- Takes 3 W from a processor to the air under a closed plastic hood. 20,000 a year.
- Datum: centre of the computer's hole pattern; u across, v up, mm. The computer stands upright.
- Clamped between 3 mm spacers on the computer and 6 mm spacers under a second board, by 2.6 mm screws at (±29, ±11.5). The boards' connector needs at least 10.0 between them.
- Chips 1.3 high, within u -12 to 18, v ±7; a 2 mm soft pad lies on them.
- Connector, 50.8 × 5, passes through at v = 11.5.
- USB sockets, 3.2 high, at u -25 to -16 and 9 to 18, below v = -8.
- Hood's ceiling on the middle line: v = 26.5 at the computer, 22 at 52 behind it. It is 23.5 at 22 to either side in front, and 20.5 at 17 to either side behind.

Only the space under the hood has room to shed heat, so the sheet stands in the board stack and bends back into a leaf there. Nearly pure aluminium conducts best among the common aluminium sheet grades and bends easily. It is blanked, bent once and anodised black so that it radiates.

At 1.2 mm the stack comes to 3 + 1.2 + 6 = 10.2 mm, which clears the connector's 10.0. A slot of 51.8 × 5.8 mm lets the connector through. Heat passes it on two side strips, which narrow to 3 mm at the slot's upper corners. Some 12 mm of path about 3 mm wide costs roughly 3 × 0.012 / (229 × 7.2e-6) = 22 K, which is to be tested.

The leaf costs more. Its two faces have 0.004 m² together and shed some 10 W/m²K in still air, so 3 W hold it about 3 / (10 × 0.004) = 75 K above that air. The pad, pressed to 1.7 mm and of 3 W/mK, costs 3 × 0.0017 / (3 × 210e-6) = 8 K over the processor's 15 × 14 mm. With the strips this makes 105 K above the air under the hood. The closed hood has some 0.02 m². It takes the heat up inside and sheds it outside, each at about 10 W/m²K, so that air itself stands at least 2 × 3 / (10 × 0.02) = 30 K above the room. In a room of 25 °C the processor would reach 160 °C, where such chips are held to about 85 °C. As drawn, the part doesn't carry 3 W, and under a closed hood no change to the sheet mends that: even a leaf of twice the area would leave the processor at about 122 °C. A small fan under the closed hood, driving air along both faces of the leaf at about 3 m/s, isn't enough either. At some 35 W/m²K the leaf then stands 21 K above that air and the processor 51 K. The moving air passes its heat to the inside of the hood at some 15 W/m²K, so the hood costs 15 + 3 / (15 × 0.02) = 25 K and brings the processor to 101 °C. A 2 mm sheet would take 9 K off the strips, which still leaves 92 °C.

So the lead engineer has to choose before the part is made. Either the hood gets vents, and the head a fan that draws room air through them and along the leaf: the processor then stands at 76 °C, which is to be tested. Or the hood stays closed and the processor is held to about 1.3 W, since each watt costs 135 / 3 = 45 K and only 60 K are allowed. The vents and the fan are the better choice, since they keep the 3 W. The model has neither.

The lower edge is cut away over the USB sockets, since they stand higher than the spacers. The leaf is 50 mm long and narrows from 44 to 34 mm. The bend is 94°, so the leaf falls with the hood.

The model, in CadQuery:

```python
"""Heat spreader. Clamped in the board stack, it leads the processor's heat up to a leaf under the hood"""

from math import cos, radians, sin
import cadquery as cq

BIG_CLEAR = 2.9
COMPUTER = (65, 30, 3)
HEAT_PAD = (-12, 18, -7, 7)
SPREADER_T = 1.2
SPREADER_NECK, SPREADER_BEND, SPREADER_ANGLE = 22, 20.2, 94  # half width, height and angle of the bend; its inner radius is one thickness
SPREADER_ROOF, SPREADER_TIP = 50, 17  # length and half width of the leaf under the hood
COMPUTER_HOLES = [(u, v) for u in (29, -29) for v in (11.5, -11.5)]  # 58 x 23
HEADER_V = 11.5
HEADER = (50.8, 5)


def outline(*corners):
    """A polygon through (u, v) or (u, v, corner radius)."""
    points = [c[:2] for c in corners]
    sketch = cq.Sketch().polygon(points + points[:1])
    for u, v, radius in (c for c in corners if len(c) == 3):
        sketch = sketch.vertices(cq.selectors.NearestToPointSelector((u, v, 0))).fillet(radius).reset()
    return sketch


SPREADER_SLOT = (HEADER[0] / 2 + 0.5, HEADER[1] / 2 + 0.4)  # half sizes, round the header's socket


def spreader_leg(top):
    """The corners of the spreader's upright part, from its top left round to its top right; it is cut away over the USB sockets."""
    half, low, notch = COMPUTER[0] / 2, -COMPUTER[1] / 2, SPREADER_SLOT[0]
    right = [(notch, HEAT_PAD[2] - 0.5, 1), (notch, low, 1), (half, low, 2), (half, -low, 3), (SPREADER_NECK, SPREADER_BEND - 1.5, 1), (SPREADER_NECK, top)]
    return [(-u, *rest) for u, *rest in right[::-1]] + right


def spreader_roof(start):
    """The corners of its leaf, which begins there."""
    right = [(SPREADER_NECK, start), (SPREADER_NECK, start + 6, 5), (SPREADER_TIP, start + SPREADER_ROOF, 4)]
    return right + [(-u, *rest) for u, *rest in right[::-1]]


t, turn = SPREADER_T, radians(SPREADER_ANGLE)

leg = cq.Workplane("XY").placeSketch(outline(*spreader_leg(SPREADER_BEND))).extrude(t)
bend = (
    cq.Workplane("XZ", origin=(0, SPREADER_BEND, 0))
    .center(0, t / 2)
    .rect(2 * SPREADER_NECK, t)
    .revolve(SPREADER_ANGLE, (0, 1.5 * t), (1, 1.5 * t))
)
roof_plane = cq.Plane(
    origin=(0, SPREADER_BEND + 2 * t * sin(turn), 2 * t * (1 - cos(turn))),
    xDir=(1, 0, 0),
    normal=(0, -sin(turn), cos(turn)),
)
roof = cq.Workplane(roof_plane).placeSketch(outline(*spreader_roof(0))).extrude(t)

slot = (
    cq.Workplane("XY", origin=(0, HEADER_V, 0))
    .rect(2 * SPREADER_SLOT[0], 2 * SPREADER_SLOT[1])
    .extrude(t)
    .edges("|Z")
    .fillet(0.8)
)
holes = cq.Workplane("XY").pushPoints(COMPUTER_HOLES).circle(BIG_CLEAR / 2).extrude(t)

result = leg.union(bend).union(roof).cut(slot).cut(holes)
```
